Design the cover for a service hatch in a drone's deck. Below it lie 400 V terminals; above it, a drip tray with a full petrol tank.

Datum: the hatch's centre, on top of the deck.

- The hatch is 238 mm across.
- A rubber seal lies around it, 260 to 304 mm in diameter, 1.5 mm thick and 1.25 mm when squeezed.
- The deck has six M4 threads on a 280 mm circle, every 60° from 30°.
- The drip tray hangs 5 mm above the deck, on two pads whose inner edges lie at x = ±162 mm. Nothing may touch it.
- The cover must press the seal evenly and come off with a hand tool.
- Petrol, rain, -20 to 65 °C.

Yearly number: 40.

Height decides this part. The seal takes 1.25 mm of the 5 mm under the drip tray, which leaves 3.75. A flat 3 mm disc fits with 0.75 mm to spare; a 4 mm one would touch the tray.

No screw head may stand proud either, so the eighteen holes are countersunk to 9 mm for flat-headed M4 screws. The countersink is 2.25 mm deep and leaves a short straight hole below it.

The disc is 304 mm across, like the seal, and passes between the tray's pads with 10 mm on each side. Eighteen screws hold it, every 20° from 10°. With only the deck's six, which stand 140 mm apart, even a full 3 mm is too weak to press the seal evenly. Squeezing the rubber from 1.5 to 1.25 mm takes about 0.5 MPa (at a modulus of 3 MPa), or 11 N on each mm of a seal 22 mm wide. Under that load a strip of the lid as wide as the seal would bow by 3 mm, against a squeeze of 0.25 mm: midway between the screws the seal would lie loose, and petrol or rain could reach the 400 V terminals. Eighteen screws stand 49 mm apart, and the bow falls to 0.05 mm. Six of them use the deck's threads. The deck's designer is asked for twelve more M4 threads on the same circle, 20° to each side of each of the six, and the seal's designer for 4.5 mm holes at all eighteen.

5052-H32 sheet resists the weather and is light. The outline is laser-cut, the holes are drilled and countersunk in a jig so that they match the deck, and the lid is anodised.

The model, in build123d:

```python
"""Hub lid: the hatch's cover. z = 0 is its underside, which lies on the squeezed seal, 1.25 mm above the deck."""

import math
from build123d import *

ARMS = 6
BEARINGS = [360 / ARMS * k for k in range(ARMS)]
DECK_T = 3
LID_D = 304
LID_PCD = 280
COUNTERSINK = 9
CLEAR = {4: 4.5, 5: 5.5, 6: 6.6, 8: 9, 10: 11}
UP = (Align.CENTER, Align.CENTER, Align.MIN)
Z = Vector(0, 0, 1)


def polar(r, bearing, z=0):
    return Vector(r * math.cos(math.radians(bearing)), r * math.sin(math.radians(bearing)), z)


LID_SCREWS = [polar(LID_PCD / 2, b + turn) for b in BEARINGS for turn in (10, 30, 50)]  # 49 apart, so that the lid presses the seal evenly

with BuildPart() as part:
    Cylinder(LID_D / 2, DECK_T, align=UP)
    with Locations(*[p + Z * DECK_T for p in LID_SCREWS]):
        CounterSinkHole(CLEAR[4] / 2, COUNTERSINK / 2, counter_sink_angle=90)

result = part.part
```
